This is the bottom half of the case of a 0.2 kg bench pump, 20,000 a year, used at 0 to 40 °C. Measured from the centre of the seam, with the front at -y, the upper half is 100 wide and 76 deep, and has a rebate inside each side wall from x = 47.9 to 48.9, 56.4 long and 1.4 high. Its four screw bosses end 10 above the seam at x = ±41, y = -10 and 24, and take 2.9 x 9.5 tapping screws from below; a 2 mm panel stands at each end, outer face at y = ±36.5, reaching 47.75 to each side and 27.75 below the seam with 8.75 corner radii. Spilled liquid can get in near the front and must run out, and four 10 mm stick-on feet go underneath.

The shell must locate two panels and the upper half, hide its screws and drain. I mould it in ABS with 2.1 mm walls and 0.5 degree draft.

A thicker rim at each end carries a groove for the panel. The groove is open toward the seam, so it needs no slide, and small ribs at its floor pinch the panel by 0.04 mm a side.

Four pillars rise 10 mm above the seam to meet the bosses. Each is bored 6.2 mm from below, which keeps the section thin and lets the short screw sit near the top: with a 1.8 mm seat, 9.5 - 1.8 = 7.7 mm of it enters the boss.

A 0.9 x 1.2 mm tongue, 56 mm long, enters each rebate with 0.1 mm of side play. A 0.3 mm step on the outside makes a shadow line of the seam. Two 3 mm holes, 8 mm from the front edge, drain the floor.

The model, in build123d:

```python
"""Lower shell, drawn upside down: z = 0 is the seam, z rises to the underside, and the front is at -y."""

from math import radians, tan
from build123d import *

DRAFT = 0.5
LEAN = tan(radians(DRAFT))
UP = (Align.CENTER, Align.CENTER, Align.MIN)
DOWN = (Align.CENTER, Align.CENTER, Align.MAX)
WIDTH, DEPTH, WALL = 100, 76, 2.1
LOWER_H = 30
LOWER_R = 11
EDGE_R, RIM_W, RECESS = 2, 3.5, 1.5  # the rim round each panel
RIB_T = 1.5  # behind each panel
REVEAL = 0.3
TONGUE_W, TONGUE_H, TONGUE_L = 0.9, 1.2, 56
CRUSH_X, CRUSH_R, CRUSH = 20, 0.4, 0.04  # ribs that pinch the panels in their grooves
DRAIN_D, DRAINS = 3, [(x, -30) for x in (-15, 15)]
SCREWS = [(x, y) for x in (-41, 41) for y in (-10, 24)]
PILLAR_H, PILLAR_D, PILLAR_BORE, PILLAR_FLOOR = 10, 8.6, 6.2, 1.8
PANEL_T = 2


def case_outline(high, radius, inset):
    """One shell seen from the front, inset from its outer face."""
    x, top = WIDTH / 2 - inset, high - inset
    with BuildSketch() as outline:
        Polygon((-x, 0), (x, 0), (x - top * LEAN, top), (top * LEAN - x, top), align=None)
        fillet(outline.vertices().group_by(Axis.Y)[-1], radius - inset)
    return outline.sketch


def case_slab(high, radius, inset, spans):
    """That outline over each span along y; the ends lean for draft."""
    with BuildPart() as slab:
        with BuildSketch(Plane.YZ):
            for a, b in spans:
                Polygon((a, 0), (b, 0), (b - high * LEAN, high), (a + high * LEAN, high), align=None)
        extrude(amount=WIDTH, both=True)
        with BuildSketch(Plane.XZ):
            add(case_outline(high, radius, inset))
        extrude(amount=DEPTH, both=True, mode=Mode.INTERSECT)
    return slab.part


def shell(high, radius):
    """A half case with a rim, a groove and a rib for each panel."""
    face, spare = DEPTH / 2 - RECESS, 0.1 + high * LEAN
    room = face - PANEL_T - RIB_T
    with BuildPart() as half:
        add(case_slab(high, radius, 0, [(-DEPTH / 2, DEPTH / 2)]))
        ends = half.faces().sort_by(Axis.Y)
        fillet([e for f in (ends[0], ends[-1]) for e in f.edges() if e.center().Z > 1], EDGE_R)
        add(case_slab(high, radius, RIM_W, [(-DEPTH, DEPTH)]), mode=Mode.SUBTRACT)
        grooves = [(y - PANEL_T / 2 - spare, y + PANEL_T / 2 + spare) for y in (face - PANEL_T / 2, PANEL_T / 2 - face)]
        add(case_slab(high, radius, WALL, [(-room, room), *grooves]), mode=Mode.SUBTRACT)
        with BuildSketch(Plane.XY.offset(high - WALL)):
            with GridLocations(2 * CRUSH_X, 2 * face - PANEL_T, 2, 2), GridLocations(0, PANEL_T + 2 * (CRUSH_R - CRUSH), 1, 2):
                Circle(CRUSH_R)
        extrude(amount=WALL - RIM_W, taper=2)
    return half.part


with BuildPart() as pillars:
    with BuildSketch(Plane.XY.offset(-PILLAR_H)):
        with Locations(*SCREWS):
            Circle(PILLAR_D / 2)
    extrude(amount=PILLAR_H + LOWER_H, taper=-DRAFT)
    with BuildSketch(Plane.XZ):
        add(case_outline(LOWER_H, LOWER_R, WALL / 2))
        Rectangle(WIDTH - WALL - 2, 3 * PILLAR_H)
    extrude(amount=DEPTH, both=True, mode=Mode.INTERSECT)
with BuildPart() as lower:
    add(shell(LOWER_H, LOWER_R))
    add(pillars.part)
    with BuildSketch(Plane.XY.offset(PILLAR_FLOOR - PILLAR_H)):
        with Locations(*SCREWS):
            Circle(PILLAR_BORE / 2)
    extrude(amount=PILLAR_H + LOWER_H, taper=-DRAFT, mode=Mode.SUBTRACT)
    with Locations(*SCREWS):
        Hole(3.2 / 2)
    with Locations(*DRAINS):
        Hole(DRAIN_D / 2)
    with GridLocations(WIDTH - 2 * WALL + TONGUE_W, 0, 2, 1):
        Box(TONGUE_W, TONGUE_L, TONGUE_H, align=DOWN)
    with GridLocations(WIDTH, 0, 2, 1):
        Box(2 * REVEAL, DEPTH, REVEAL, align=UP, mode=Mode.SUBTRACT)  # shadow line of the seam

result = lower.part
```
